The rear end of a round motor housing on a surgical arm needs closing. The closure also carries the slip ring through which the rolling motors are fed.

Datum: the housing's rear rim, on its axis.

- Housing: 108 mm outside, bored to 103 mm for the first 14 mm. Four M3 x 8 button screws come in radially 7 mm inside the rim, at 45° to the vertical.
- Slip ring: a 22 mm body whose shoulder sits 12 mm behind the rim. Its M16 socket runs 22 mm back from there; the cable plug outside needs the last 14 mm.
- A 4 mm square lead tube, centred 48.2 mm below the axis, ends 9 mm inside the rim and must be kept from swinging.
- Two 2 mm leads cross from the edge to the slip ring.
- The plug's 23 mm cable tugs at it as the arm moves.
- Quantity: 80 a year.

Everything here is round about one axis, so the cap is turned from 6061-T6, with the rear edge rounded by 16 mm where the cable swings past.

The slip ring's shoulder and the plug clamp the floor between them. Of 22 mm of socket thread the plug needs 14, so the floor is 8 mm thick, with a 16 mm hole.

A spigot 102.9 mm across reaches 12 mm into the housing. Its inside is 92 mm at the screws, which leaves about 5.5 mm of wall for the four M3 threads, and the 8 mm screws end flush with it. The hollow behind lets the two leads cross along the floor.

A notch 4.2 mm wide at the bottom of the spigot slides over the last 3 mm of the square tube and holds it sideways. The cap can therefore be pushed straight on after its leads are plugged in.

The model, in FreeCAD:

```python
"""Motor cap. z runs along the axis into the housing, whose rear rim is at z = -300; y points up."""

import math
import FreeCAD as App
import Part
from FreeCAD import Vector

Z = Vector(0, 0, 1)


def polar(radius, angle, z=0):
    return Vector(radius * math.cos(math.radians(angle)), radius * math.sin(math.radians(angle)), z)


def around(radius, count, z=0, start=0):
    return [polar(radius, start + k * 360 / count, z) for k in range(count)]


SHELL_R = 54
SHELL_END = -300
UNIT_END = -320
CAP_FLOOR = UNIT_END + 8
CAP_SPIGOT = [(0, SHELL_END), (51.45, SHELL_END), (51.45, -288.7), (50.75, -288), (0, -288)]
CAP_CAVITY = [(0, UNIT_END), (8, UNIT_END), (8, CAP_FLOOR), (40, CAP_FLOOR), (46, -306), (46, -290), (47.5, -288), (0, -288)]
CAP_SCREWS = around(SHELL_R, 4, -293, 45)
CONDUIT = 4


def turned(points):
    """An outline in r, z, revolved about z."""
    corners = [Vector(r, 0, z) for r, z in points]
    face = Part.Face(Part.makePolygon(corners + corners[:1]))
    return face.revolve(Vector(0, 0, 0), Z, 360)


# end cap with its rounded rear edge
base = Part.makeCylinder(SHELL_R, SHELL_END - UNIT_END, Vector(0, 0, UNIT_END))
rear_edge = [e for e in base.Edges if abs(e.CenterOfMass.z - UNIT_END) < 0.01]
base = base.makeFillet(16, rear_edge)

# spigot that enters the housing
slot = Part.makeBox(CONDUIT + 0.2, SHELL_R, -SHELL_END, Vector(-CONDUIT / 2 - 0.1, -SHELL_R, SHELL_END))  # holds the conduit's end
spigot = turned(CAP_SPIGOT).cut(slot)

cap = base.fuse(spigot).cut(turned(CAP_CAVITY))

for p in CAP_SCREWS:
    outward = Vector(p.x, p.y, 0).normalize()
    cap = cap.cut(Part.makeCylinder(1.5, 18, p - outward * 9, outward))

result = cap
Part.show(result)
```
